The top wafer in an open aluminium cassette must be shielded from falling particles and still be seen. Origin: cassette centre, y to the rear, z from the lower flank of the side grooves; mm.
- Wafer below: 300 across, centred on y 10.
- Side grooves: inner faces x ±167, floors x ±176, 10 high; y −186 to 186 on the left, −114 to 186 on the right.
- Retaining screws: 4 across, pointing down, tips at z 2.2; left x −173, y −152 and 146; right x 173, y −94 and 146.
- Lock: an upright 4 mm wire turns at 46 radius about x 174.5, y −165, and comes to rest at x 128.5, y −165. It must pass freely.
- No static charge; washed at 60 °C; removable for cleaning.
- 500 a year.

Seeing the wafer calls for a clear sheet, and the charge limit for an antistatic grade. I rout the part from 4 mm polycarbonate.

It is 351 wide, which leaves 0.5 mm to each groove floor. Between room temperature and the wash it outgrows the aluminium by about 0.6 mm in all, so it never jams. The length of 352 covers the wafer at both ends.

The front right corner is cut away beyond x 125 and in front of y −114. The wire at rest clears the edge by 1.5 mm, and the notch's corner is still well outside the wafer.

Four recesses, 5 wide and 2 deep, open at the side edges under the screws. Their floors lie 0.2 below the tips. The sheet therefore cannot slide out or lift, yet nothing squeezes it. Backing the screws out frees it.

The part in build123d (millimetres):

```python
"""Dust plate."""

from build123d import *

WIDTH = 358
PLATE = 12
DUST_W, DUST_L, DUST_T, DUST_R, DUST_NOTCH_X = 351, 352, 4, 4, 125
SET_SCREW_Y = {-1: (-152, 146), 1: (-94, 146)}  # left plate, right plate
RECESS_W = 5
RECESS_DEEP = 2
NOSE_Y = -114
DUST_OUTLINE = [(x, y, DUST_R) for x, y in [
    (-DUST_W / 2, -DUST_L / 2), (DUST_NOTCH_X, -DUST_L / 2), (DUST_NOTCH_X, NOSE_Y),
    (DUST_W / 2, NOSE_Y), (DUST_W / 2, DUST_L / 2), (-DUST_W / 2, DUST_L / 2)]]
SIDES = (-1, 1)


def rounded(outline):
    with BuildSketch(mode=Mode.PRIVATE) as shape:
        Polygon(*[corner[:2] for corner in outline], align=None)
        for u, v, radius in outline:
            if radius:
                fillet(shape.vertices().sort_by_distance((u, v, 0))[0], radius)
    return shape.sketch


with BuildPart() as sheet:
    extrude(rounded(DUST_OUTLINE), amount=DUST_T)
    with BuildSketch(Plane.XY.offset(DUST_T)):
        with Locations(*[(s * WIDTH / 2, y) for s in SIDES for y in SET_SCREW_Y[s]]):
            SlotCenterToCenter(PLATE, RECESS_W)
    extrude(amount=-RECESS_DEEP, mode=Mode.SUBTRACT)

result = sheet.part
```
